In a robot's aluminium wrist fork, a bevel gear runs in a bearing that is reached only through a hole in the fork's front wall. This part closes the hole and holds the bearing. Datum: the wall's front face, depths to the rear.

- Hole: 90 mm bore, 33 mm deep, with an O-ring groove of 95.4 mm at its mouth. Four M6 threads on a 105 mm circle.
- Bearing: 40 x 68 x 21 mm, from 7 to 28 mm deep, already pressed on the gear. Its outer ring must sit tight.
- The robot's hand turns past, 30 mm in front of the face.
- Load: about 1 kN across the bearing, at up to 1,015 rpm.
- Grease inside, scale dust outside; no opening to the front.
- Yearly need: 1,500.

The cap is a blind cup: a plug of 89.96 mm in the fork's bore, a 120 mm flange over the O-ring, and a 68 mm seat inside. I turn it from 6061-T6, which grows with heat as the aluminium fork does, so the plug's fit in the fork stays the same.

A bearing pressed against a blind floor would take the force through its balls. The seat has 0.04 mm of interference, and the cap is warmed by 60 K. It then opens by 68 x 23e-6 x 60 = 0.09 mm, clears the ring by 0.05 mm and drops over the bearing. This is done on the bench: the plug grows too, by 90 x 23e-6 x 60 = 0.12 mm, and enters the fork only when it has cooled. The tight ring still holds it about 0.02 mm wider, which is half of its play in the fork. Cap, bearing and gear then go in together.

The seat must also keep the outer ring tight when warm. The steel ring grows by only 12e-6 per kelvin, so the seat outgrows it by 68 x 11e-6 = 0.00075 mm per kelvin. An interference of 0.012 mm is gone after 16 K, and at 40 K the ring has 0.02 mm of play. I therefore bore the seat to 67.96 mm: 0.04 mm of interference lasts up to 53 K. The bearing must then be ordered with C3 clearance, as its ring is squeezed more.

A 60 mm relief behind the seat leaves a shoulder for the outer ring alone and keeps the gear's end free. The floor is 10 mm thick and the flange 6 mm. With M6 heads on it the cap stands 12 mm out, well clear of the hand.

The part in OpenSCAD (millimetres):

```openscad
// Nose cap. The wall's front face lies at z = -170; z points forward, out of the wall.

$fn = 192;
eps = 0.01;

SLIP = 0.04;  // play of a spigot in a bored seat, taken off the shaft
SNUG = 0.04;  // interference of the bearing's seat, which outgrows the steel ring when warm
MODULE = 2;
CROTCH = -170;
SPUR_COUNT = 64;
STEP = MODULE * SPUR_COUNT;  // between neighbouring spur gears in the fork's arms
TRAIN_END = -2 * STEP;

// double-row bearing 3008
JOURNAL_SEAT = 68;
JOURNAL_W = 21;
JOURNAL_Z = 58;
NOSE_BEARING_X = TRAIN_END + JOURNAL_Z;

SPIGOT_D = 90 - SLIP;
FLANGE_D = 120;
FLANGE_TOP = CROTCH + 6;
SEAT_D = JOURNAL_SEAT - SNUG;
SEAT_TOP = NOSE_BEARING_X + JOURNAL_W;
RECESS_D = 60;
RECESS_TOP = -174;
EDGE = 0.5;

// cap screws, M6
SCREW_D = 6.6;
SCREW_RING_D = 105;
SCREW_COUNT = 4;

// The outline (radius, z) of the turned piece, with its outside corners chamfered.
module half_section() {
    polygon([
        // spigot
        [SPIGOT_D / 2 - EDGE, NOSE_BEARING_X],
        [SPIGOT_D / 2, NOSE_BEARING_X + EDGE],
        [SPIGOT_D / 2, CROTCH],
        // flange
        [FLANGE_D / 2 - EDGE, CROTCH],
        [FLANGE_D / 2, CROTCH + EDGE],
        [FLANGE_D / 2, FLANGE_TOP - EDGE],
        [FLANGE_D / 2 - EDGE, FLANGE_TOP],
        [0, FLANGE_TOP],
        // recess
        [0, RECESS_TOP],
        [RECESS_D / 2, RECESS_TOP],
        [RECESS_D / 2, SEAT_TOP + EDGE],
        [RECESS_D / 2 + EDGE, SEAT_TOP],
        // bearing seat
        [SEAT_D / 2, SEAT_TOP],
        [SEAT_D / 2, NOSE_BEARING_X + EDGE],
        [SEAT_D / 2 + EDGE, NOSE_BEARING_X]
    ]);
}

// Places children evenly spaced on a circle; the first lies half a step from x.
module ring(d, count) {
    for (k = [0 : count - 1])
        rotate([0, 0, 180 / count + 360 * k / count])
            translate([d / 2, 0, 0])
                children();
}

difference() {
    rotate_extrude()
        half_section();

    // clearance holes for the cap screws
    ring(SCREW_RING_D, SCREW_COUNT)
        translate([0, 0, CROTCH - eps])
            cylinder(d = SCREW_D, h = FLANGE_TOP - CROTCH + 2 * eps);
}
```
